Where a crawler's drive shaft leaves its gear case, two rotary seals keep the sea out. They wear, so they need a carrier that comes off without opening the case. Datum: the seat on the bearing cover, square to the shaft.

- Cover: recess 96 mm across and 2 mm deep round the seat, a 42 mm opening for the shaft, and four M5 threads, 11 mm deep, on an 85 mm circle.
- Shaft sleeve: 40 mm diameter.
- Seals: two of 40 x 52 x 7 mm. The inner one holds pressure, and the cover backs it; the outer one keeps mud away.
- A turning hub starts 18 mm outboard of the datum.
- Outside pressure 1 MPa, in sandy sea water.
- The joint to the cover must be tight too.
- 48 a year.

The two seals have different jobs and are changed from opposite sides, so a stop stands between them: a 1.5 mm rib with a 47 mm bore. Each seal is pressed against it from its own end. With 7 mm seals the carrier comes to 16 mm, 2 mm short of the hub.

The rim is 95.94 mm across, which centres it in the recess with 0.06 mm of play. It is 7 mm thick and has four 5.5 mm screw holes. Further out only a 63 mm nose remains, with 5.5 mm of wall round the mud seal, so the screw heads have room.

A 2.5 mm O-ring lies in a groove 1.95 mm deep in the seat face, squeezed by 22%. It runs inside the screw circle, so the screws stay on the wet side. The sea presses the carrier onto its seat.

It is turned from 6061-T6, drilled and hard anodised.

CAD program (build123d, mm):

```python
"""Seal cartridge."""

import math
from collections import namedtuple
from build123d import *

DOWN = (Align.CENTER, Align.CENTER, Align.MAX)
TAP_RUNOUT = 2  # pitches of drilled hole under a blind thread
LEAD_IN = 1
Holes = namedtuple("Holes", "face spots d depth pitch through sink", defaults=(0, True, None))  # sink: a counterbore's diameter and depth


def tap_drill(holes):
    core = holes.d - holes.pitch
    return round(core + 0.01, 1) if core < 13 else round(2 * core) / 2


def ring(radius, count, start=0):
    return [(radius * math.cos(a), radius * math.sin(a)) for a in (math.radians(start + k * 360 / count) for k in range(count))]


def under(z=0):
    return Plane((0, 0, z), x_dir=(1, 0, 0), z_dir=(0, 0, -1))


CORD, GROOVE_W, GROOVE_DEPTH = 2.5, 3.3, 1.95  # O-rings, squeezed 22%
SMALL_RING_D = 68
PILOT_PLAY = 0.06
CARTRIDGE_D = 96
CARTRIDGE_T = 7
CARTRIDGE_NOSE_D = 63
CARTRIDGE_L = 16
SEAL_OD = 52
SEAL_W = 7
SEAL_STOP_D = 47
SEAL_STOP_W = 1.5
CARTRIDGE_SCREWS = ring(42.5, 4, 45)
CARTRIDGE_HOLES = Holes(under(), CARTRIDGE_SCREWS, 5.5, CARTRIDGE_T)


def drill(*tables):
    for holes in tables:
        with Locations([holes.face.location * Pos(*spot) for spot in holes.spots]):
            Cylinder(holes.d / 2, holes.depth, align=DOWN, mode=Mode.SUBTRACT)
            if holes.pitch and not holes.through:
                Cylinder(tap_drill(holes) / 2, holes.depth + TAP_RUNOUT * holes.pitch, align=DOWN, mode=Mode.SUBTRACT)
            if holes.sink:
                Cylinder(holes.sink[0] / 2, holes.sink[1], align=DOWN, mode=Mode.SUBTRACT)


def half_section(*points):
    """The sketch of a turned piece from its corners: (diameter, z), or (diameter, z, chamfer)."""
    spots, outline = [Vector(p[0] / 2, p[1]) for p in points], []
    for k, (here, point) in enumerate(zip(spots, points)):
        neighbours = (spots[k - 1], spots[(k + 1) % len(spots)])
        outline += [here + (other - here).normalized() * point[2] for other in neighbours] if len(point) > 2 else [here]
    with BuildSketch(Plane.XZ) as section:
        with BuildLine():
            Polyline(*outline, close=True)
        make_face()
    return section.sketch


def turn(*points, mode=Mode.ADD):
    revolve(half_section(*points), axis=Axis.Z, mode=mode)


def round_groove(face, bore):
    with BuildSketch(face) as groove:
        Circle((bore + CORD + GROOVE_W) / 2)
        Circle((bore + CORD - GROOVE_W) / 2, mode=Mode.SUBTRACT)
    extrude(groove.sketch, amount=-GROOVE_DEPTH, mode=Mode.SUBTRACT)


d = CARTRIDGE_D - PILOT_PLAY
with BuildPart() as cartridge:
    turn((SEAL_OD, 0, 0.5), (d, 0, 0.5), (d, CARTRIDGE_T, 0.5), (CARTRIDGE_NOSE_D, CARTRIDGE_T), (CARTRIDGE_NOSE_D, CARTRIDGE_L, LEAD_IN), (SEAL_OD, CARTRIDGE_L, LEAD_IN),
         (SEAL_OD, SEAL_W + SEAL_STOP_W), (SEAL_STOP_D, SEAL_W + SEAL_STOP_W), (SEAL_STOP_D, SEAL_W), (SEAL_OD, SEAL_W))
    round_groove(under(), SMALL_RING_D)
    drill(CARTRIDGE_HOLES)

result = cartridge.part
```
